- Joint between a tow robot's arm and its gripper: it rolls ±7° on the arm, and the gripper pitches ±3° on it.
- Origin: the roll axis at the block's front face; mm.
- Roll pin: 25, with 73.5 from shoulder to end washer; 0.5 of end play wanted. Two bushes, 32 outside, 21.5 long, flanges 3.5 thick.
- Roll stops: two sleeves, 15 across, parallel to the pin, 27 to each side and 43 up, over the first 8 of length.
- Gripper: walls 78 apart inside, floor 26 below the axis. It hangs on two 16 trunnions, 33 back, level with the axis, each held by an M8 screw. M8 pitch-stop screws sit 30 from the trunnions' axis, 38° above rearward.
- Two upright pillars with M6 screws, 29 back, 22 to each side, carry a spring bracket.
- Loads: 2 kN pull, 115 Nm twist. Springs carry its weight, so keep it light.
- 150 a year.

Two crossing axes and three sets of threads have to stay true to each other, so I mill the piece from solid. In 6061 it weighs about 0.57 kg; in steel it would be 1.7 kg, all hanging on the springs.

The pin gives the length: 73.5 less two flanges and 0.5 of play leaves 66 mm. A 32 mm bore runs right through and takes a bush at each end. The width is 76 mm, 1 mm clear of each gripper wall.

The flat top is itself the roll stop. It lies 32 mm up, 3.5 mm under the sleeves, and at 7° it has risen there by 27 × tan 7° = 3.3 mm, and by 0.2 mm more through its own tilt, so it touches. The underside, 22 mm down, leaves 4 mm over the gripper's floor for the pitch.

Each trunnion sits 8 mm deep in a 16 mm seat, so the seat takes the pull, and the screw holds the trunnion down on the seat's floor. Half the pull is 1 kN, and the twist adds 115 Nm / 82 mm = 1.4 kN on one side: 19 MPa in the seat on average. The pillar threads are 19 mm deep, to suit aluminium, and their holes stay more than 5 mm clear of the bore.

The part in build123d (millimetres):

```python
"""Roll block."""

import math
from build123d import *

PITCH = {3: 0.5, 4: 0.7, 5: 0.8, 6: 1, 8: 1.25, 10: 1.5}
ROLL_D = 25
ROLL_BUSH = (ROLL_D, 32, 21.5, 39, 3.5)
ROLL_BLOCK_L, ROLL_BLOCK_Y, ROLL_BLOCK_Z = 66, 38, (-22, 32)
PITCH_X = ROLL_BLOCK_L / 2
PITCH_STOP = (30, 38)
TRUNNION_D = 16
TRUNNION_SEAT = 8
TRUNNION_PLAY = 0.5
PILLAR_X = 29
PILLAR_Y = 22
POST_Y = 46
POST_T = 3
SOLE_Y = POST_Y - POST_T
UP = (0, 0, 1)
RIGHT = (0, 1, 0)
FRONT = (-1, 0, 0)
REAR = (1, 0, 0)
SIDES = (-1, 1)


def place(x, y, z, way=UP):
    return Plane((x, y, z), RIGHT if way[0] else REAR, way).location


def sideways(x, y, z):
    """A pair of places that face outward, left then right."""
    return [place(x, s * y, z, (0, s, 0)) for s in SIDES]


def polar(r, angle, x=0, y=0):
    return x + r * math.cos(math.radians(angle)), y + r * math.sin(math.radians(angle))


def raised(places, height):
    return [p * Pos(0, 0, height) for p in places]


TRUNNION_Y = SOLE_Y + TRUNNION_PLAY
TRUNNIONS = sideways(PITCH_X, TRUNNION_Y, 0)
PITCH_STOP_X, PITCH_STOP_Z = polar(*PITCH_STOP, PITCH_X)
PITCH_STOPS = sideways(PITCH_STOP_X, ROLL_BLOCK_Y, PITCH_STOP_Z)
PILLARS = [Pos(PILLAR_X, s * PILLAR_Y, ROLL_BLOCK_Z[1]) for s in SIDES]
UNDER = (Align.CENTER, Align.CENTER, Align.MAX)


def section(x=0):
    """Sketch plane of y and z; it extrudes toward +x."""
    return Plane.YZ.offset(x)


def outline(plane, *corners):
    """A polygon; a corner is (u, v), or (u, v, radius) where it is rounded."""
    with BuildSketch(plane) as sketch:
        Polygon(*[c[:2] for c in corners], align=None)
        for u, v, radius in (c for c in corners if len(c) == 3):
            fillet(sketch.vertices().sort_by_distance((u, v, 0))[0], radius)
    return sketch.sketch


def panel(plane, u0, u1, v0, v1, radius=0):
    """A rectangle between these edges."""
    rounded = (radius,) if radius else ()
    return outline(plane, (u0, v0, *rounded), (u1, v0, *rounded), (u1, v1, *rounded), (u0, v1, *rounded))


def drill(places, d, depth):
    with Locations(*places):
        Cylinder(d / 2, depth, align=UNDER, mode=Mode.SUBTRACT)


def tap(places, d, depth):
    """A blind thread, drilled three pitches deeper."""
    drill(places, d, depth)
    drill(places, d - PITCH[d], depth + 3 * PITCH[d])


with BuildPart() as block:
    extrude(panel(section(), -ROLL_BLOCK_Y, ROLL_BLOCK_Y, *ROLL_BLOCK_Z), ROLL_BLOCK_L)
    drill([place(0, 0, 0, FRONT)], ROLL_BUSH[1], ROLL_BLOCK_L)
    drill(raised(TRUNNIONS, ROLL_BLOCK_Y - TRUNNION_Y), TRUNNION_D, TRUNNION_SEAT)
    drill(TRUNNIONS, 8, TRUNNION_Y)
    tap(PITCH_STOPS, 8, 14)
    tap(PILLARS, 6, 19)

result = block.part
```
